This housing carries a hand-cranked rotary table on a milling machine. Datums: the table's axis and the back plane (z = 0).
- Sole 88 mm below the axis. Sole and back take 12 mm locating keys with M4 screws. Straps hold it upright or on its back.
- Table: shoulder runs at z 55; journals 77.97 (z 41–55) and 34.97 (z 8.5–22.7). A 54 × 6 thrust plate runs at z 8. A 75 mm wheel turns at z 23–35.
- Worm sleeve, 29.97 mm: points left, 46.25 below the axis, z 30, end face 78 out. The 20 mm worm reaches 11 past the axis and drops 2.5. An M6 screw locks the sleeve from the front, 60.5 out.
- End ring: two M3 on a 39 circle.
- Sleeve's 4 mm stop pin: 73.5 out, reach 20, swings 90° from back to down, off an M4 screw.
- Clamp: M6, radius 62.5, upper left at 45°.
- Pointer: two M3, 17 apart, z 38, 57 left.
- Cut: 500 N down at z 171. Oil-gun feeds through four press-in ball oilers, 6 × 6 mm: three in the right side, one in front over the sleeve.
- 2,000 yearly.

The body must hold two journals and a worm bore true to each other and stay put under a cut far in front of it. Grey iron damps chatter and lets oiled journals run directly in it. At 2,000 a year it is sand cast, parted at z 30 through the worm boss, with 1.5° draft and 2.5 mm stock on machined faces.

The foot runs forward to z 71, so the tipping edge lies nearer the cut. A strap in the back pocket then holds 500 × 100 / 65.5 = 760 N. That pocket's lower wall is 21 mm above the sole, level with the ends of the front ledge. Pockets in top and sole serve the flat position.

The wheel's room is bored 78 mm, the same as the front journal, so table and wheel enter together. In front of the sleeve about 9.5 mm of iron remains, all of it thread for the lock screw. A recess in the boss end gives the stop pin its 90° swing. Drilled ways lead oil from the right side to running face, teeth and rear journal.

CAD program (build123d, mm):

```python
"""Body."""

from math import acos, cos, degrees, radians, sin, tan
from build123d import *

OILER_PRESS = 0.02
EDGE = 0.5  # chamfer of turned edges
CENTRE_HEIGHT = 88
BODY_W, BODY_TOP, BODY_T, BODY_CORNER = 117, 62.5, 55, 16
FOOT_H, FOOT_T, FOOT_RELIEF_R = 21, 71, 74
KEYWAY_W, KEYWAY_DEPTH = 12, 3
SOLE_KEYS = (8, 40)
BACK_KEYS = (-40, 40)
POCKET_L, POCKET_W, POCKET_DEPTH, POCKET_R, POCKET_Z = 60, 15, 11, 5, 23.5  # for strap clamps: in the back upright, in top and sole lying flat
POCKET_Y = CENTRE_HEIGHT - FOOT_H - POCKET_W / 2
OILER_SEAT, OIL_WAY_D, WAY_OIL_Z, SPINDLE_OIL_Z = 57.5, 5, 47, 14  # oilers in the right side
OIL_RING_D, OIL_GROOVE_W, OIL_GROOVE_DEPTH = 94, 2.5, 0.5  # ring groove in the face that the table's shoulder runs on
DRAFT, STOCK, CAST_R = 1.5, 2.5, 3
BOSS_D, BOSS_END, LUG_TOP, LUG_R, HUMP_R = 49, 78, 26, 4, 14
ROOM_D, ROOM_FLOOR, SPINDLE_D = 78, 20, 35  # gear room and spindle bore
RETAINER_SEAT = 8
RETAINER_ROOM_D, WORM_ROOM_D, WORM_ROOM_END, SLEEVE_BORE_END = 56, 29, -14, 19
POINTER_SEAT, POINTER_SEAT_L, POINTER_Z, POINTER_SCREWS = 57, 40, 38, 17
POINTER_W = 17
MODULE = 1
WHEEL_TEETH = 72
WORM_PITCH_D = 18
WORM_DROP = (MODULE * WHEEL_TEETH + WORM_PITCH_D) / 2
SLEEVE_Z = 30
OFFSET = 1.25
SLEEVE_DROP, WORM_Z = WORM_DROP + OFFSET, SLEEVE_Z - OFFSET
OIL_WAYS = ((WAY_OIL_Z, ROOM_D), (WORM_Z, ROOM_D), (SPINDLE_OIL_Z, SPINDLE_D))  # height, and the bore that it feeds: way and journal, teeth, spindle
CLAMP_ANGLE = 135
CLAMP_R = 62.5
SLEEVE_D = 30
OIL_HOLE_D = 3
STOP_Z = 73.5
STOP_ROOM_R = 21
STOP_ROOM_DEPTH = 7.5
MESH_SCREW_X = 17.5
STOP_ROOM_TOP, STOP_ROOM_CORNER, MESH_CBORE = 4, 2, 10
LOCK_Z, OILER_Z, OILER_D, OILER_L = 60.5, 47.5, 6, 6
RING_SCREW_R, RING_SCREW_ANGLE = 19.5, 120
CAP = {3: (5.5, 2.5, 3.4, 6), 4: (7, 3, 4.5, 8), 5: (8.5, 4, 5.5, 9.5), 6: (10, 5, 6.6, 11), 8: (13, 6, 9, 15)}
COARSE = {3: 0.5, 4: 0.7, 5: 0.8, 6: 1, 8: 1.25, 10: 1.5}
PIN_D = 4
TAP_DEPTH = {3: 9, 4: 8, 5: 11, 6: 14}  # of blind threads
UP = (Align.CENTER, Align.CENTER, Align.MIN)
FLIP = Rot(180, 0, 0)
WORM_PLANE = Plane((0, -SLEEVE_DROP, SLEEVE_Z), x_dir=(0, 0, 1), z_dir=(-1, 0, 0))
SOLE, BACK_FACE, TOP = Plane.XZ.offset(CENTRE_HEIGHT), Plane(FLIP), Plane((0, BODY_TOP, 0), x_dir=(-1, 0, 0), z_dir=(0, 1, 0))


def polar(radius, angle):
    return radius * cos(radians(angle)), radius * sin(radians(angle))


def radial(radius, z, angle=0):
    """The place on a cylinder about Z, looking outward."""
    return Rot(0, 0, angle) * Pos(radius, 0, z) * Rot(0, 90, 0)


def section(*corners):
    """The half section of a turned piece, from corners (diameter, z) or (diameter, z, chamfer)."""
    with BuildSketch(Plane.XZ) as sketch:
        Polygon(*[(d / 2, z) for d, z, *_ in corners], align=None)
        for d, z, size in [corner for corner in corners if len(corner) == 3]:
            chamfer(sketch.vertices().sort_by_distance((d / 2, z, 0))[0], size)
    return sketch.sketch


def groove(inner, outer, start, stop):
    """The half section of a groove between two diameters and two heights."""
    return section((inner, start), (outer, start), (outer, stop), (inner, stop))


def drilled(d, depth):
    """A drilled hole down from z = 0, with the drill's point."""
    with BuildPart() as hole:
        revolve(section((0, 0), (d, 0), (d, -depth), (0, -depth - d / 2 / tan(radians(70)))), Axis.Z)
    return hole.part


def tapped(d, depth=None):
    """A blind thread, drilled three pitches deeper."""
    depth = depth or TAP_DEPTH[d]
    return drilled(d - COARSE[d], depth + 3 * COARSE[d]) + Solid.make_cylinder(d / 2, depth, Plane.XY.offset(-depth))


def body_casting():
    """The body as cast, parted through the worm boss, with stock on the faces that are machined."""
    half, sole = BODY_W / 2, -CENTRE_HEIGHT - STOCK
    with BuildPart() as casting:
        with BuildSketch(Plane.XY.offset(SLEEVE_Z)) as outline:
            Polygon((half, sole), (half, BODY_TOP - BODY_CORNER), (half - BODY_CORNER, BODY_TOP), (BODY_CORNER - half, BODY_TOP),
                    (-half, BODY_TOP - BODY_CORNER), (-half, sole), align=None)
            fillet(outline.vertices(), CAST_R)
        extrude(amount=FOOT_T + STOCK - SLEEVE_Z, taper=DRAFT)
        mirror(about=Plane.XY.offset(SLEEVE_Z))
        split(bisect_by=Plane.XY.offset(-STOCK))
        with BuildSketch(WORM_PLANE.offset(BOSS_END + STOCK)):
            with BuildLine():
                slant = degrees(acos((BOSS_D / 2 - HUMP_R) / (LUG_TOP - HUMP_R)))
                hump = CenterArc((0, LUG_TOP - HUMP_R), HUMP_R, 90 - slant, slant + 2 * DRAFT)
                belly = CenterArc((0, 0), BOSS_D / 2, 180 - 2 * DRAFT, 270 + 2 * DRAFT - slant)
                Line(belly @ 1, hump @ 0)
                FilletPolyline(hump @ 1, Axis(hump @ 1, hump % 1).intersect(Axis(belly @ 0, belly % 0)), belly @ 0, radius=LUG_R)
            make_face()
        extrude(amount=-BOSS_END / 2)
        fillet([edge for edge in casting.edges(Select.NEW) if edge.center().X > -half - 1], CAST_R)
        with BuildSketch(Plane.XY.offset(FOOT_T + STOCK)):
            with Locations((0, FOOT_H + STOCK - CENTRE_HEIGHT)):
                Rectangle(2 * BODY_W, 2 * BODY_W, align=(Align.CENTER, Align.MIN))
        extrude(amount=BODY_T - FOOT_T, taper=2 * DRAFT, mode=Mode.SUBTRACT)
        fillet(casting.edges().sort_by_distance((0, FOOT_H + STOCK - CENTRE_HEIGHT, BODY_T + STOCK))[0], CAST_R)
    return casting.part


with BuildPart() as body:
    add(body_casting())
    with Locations((BODY_W - BOSS_END, BODY_W - CENTRE_HEIGHT, 0)):
        Box(2 * BODY_W, 2 * BODY_W, FOOT_T, align=UP, mode=Mode.INTERSECT)
    with BuildSketch(Plane.XY.offset(BODY_T)):
        Circle(FOOT_RELIEF_R)
        with Locations((0, FOOT_H - CENTRE_HEIGHT)):
            Rectangle(2 * BODY_W, 2 * BODY_W, align=(Align.CENTER, Align.MIN))
    extrude(amount=FOOT_T, mode=Mode.SUBTRACT)
    for face, keys in ((SOLE, SOLE_KEYS), (BACK_FACE, BACK_KEYS)):
        with Locations(face):
            Box(KEYWAY_W, 2 * BODY_W, 2 * KEYWAY_DEPTH, mode=Mode.SUBTRACT)
            with Locations([(0, y, -KEYWAY_DEPTH) for y in keys]):
                add(tapped(4), mode=Mode.SUBTRACT)
    for face, y in ((SOLE, POCKET_Z), (TOP, POCKET_Z), (BACK_FACE, POCKET_Y)):
        with BuildSketch(face), Locations((0, y)):
            RectangleRounded(POCKET_L, POCKET_W, POCKET_R)
        extrude(amount=-POCKET_DEPTH, mode=Mode.SUBTRACT)
    revolve(section((0, 0), (RETAINER_ROOM_D, 0), (RETAINER_ROOM_D, RETAINER_SEAT), (SPINDLE_D, RETAINER_SEAT), (SPINDLE_D, ROOM_FLOOR),
                    (ROOM_D, ROOM_FLOOR), (ROOM_D, BODY_T - 1), (ROOM_D + 2, BODY_T), (0, BODY_T)), Axis.Z, mode=Mode.SUBTRACT)
    for z, bore in OIL_WAYS:
        with Locations(radial(BODY_W / 2, z)):
            add(drilled(OILER_D - OILER_PRESS, BODY_W / 2 - OILER_SEAT + OILER_L + 1), mode=Mode.SUBTRACT)
            Hole(OIL_WAY_D / 2, (BODY_W - bore) / 2 + 1)
    revolve(groove(OIL_RING_D - OIL_GROOVE_W, OIL_RING_D + OIL_GROOVE_W, BODY_T - OIL_GROOVE_DEPTH, BODY_T), Axis.Z, mode=Mode.SUBTRACT)
    with Locations((OIL_RING_D / 2, 0, BODY_T)):
        Hole(OIL_HOLE_D / 2, BODY_T - WAY_OIL_Z)
    with Locations((*polar(CLAMP_R, CLAMP_ANGLE), BODY_T)):
        add(tapped(6), mode=Mode.SUBTRACT)
    with BuildSketch(Plane.YZ.offset(-POINTER_SEAT)):
        with Locations((0, POINTER_Z - POINTER_W / 2 - EDGE)):
            RectangleRounded(POINTER_SEAT_L, BODY_T, 4, align=(Align.CENTER, Align.MIN))
    extrude(amount=-2 * STOCK, mode=Mode.SUBTRACT)
    with Locations([Pos(0, side * POINTER_SCREWS / 2) * radial(POINTER_SEAT, POINTER_Z, 180) for side in (1, -1)]):
        add(tapped(3), mode=Mode.SUBTRACT)
    with BuildSketch(WORM_PLANE.offset(BOSS_END)) as stop_room:
        Circle(STOP_ROOM_R)
        with Locations((PIN_D / 2, STOP_ROOM_TOP)):
            Rectangle(BOSS_D, BOSS_D, align=Align.MAX, mode=Mode.INTERSECT)
        fillet(stop_room.vertices(), STOP_ROOM_CORNER)
    extrude(amount=-STOP_ROOM_DEPTH, mode=Mode.SUBTRACT)
    with Locations(WORM_PLANE):
        add(revolve(section((0, BOSS_END), (SLEEVE_D + 1, BOSS_END), (SLEEVE_D, BOSS_END - EDGE), (SLEEVE_D, SLEEVE_BORE_END),
                            (WORM_ROOM_D, SLEEVE_BORE_END), (WORM_ROOM_D, WORM_ROOM_END), (0, WORM_ROOM_END)), Axis.Z, mode=Mode.PRIVATE), mode=Mode.SUBTRACT)
        with Locations((0, 0, BOSS_END)), PolarLocations(RING_SCREW_R, 2, RING_SCREW_ANGLE):
            add(tapped(3), mode=Mode.SUBTRACT)
        with Locations(radial(BODY_T - SLEEVE_Z, LOCK_Z)):
            Hole(3, BODY_T - SLEEVE_Z - SLEEVE_D / 2 + 2)
        with Locations(radial(BODY_T - SLEEVE_Z, OILER_Z)):
            CounterBoreHole(OIL_HOLE_D / 2, (OILER_D - OILER_PRESS) / 2, OILER_L + 1, BODY_T - SLEEVE_Z)
        with Locations(Pos(-MESH_SCREW_X, 0) * radial(LUG_TOP, STOP_Z, 90)):
            CounterBoreHole(2, CAP[4][2] / 2, MESH_CBORE, LUG_TOP)

result = body.part
```
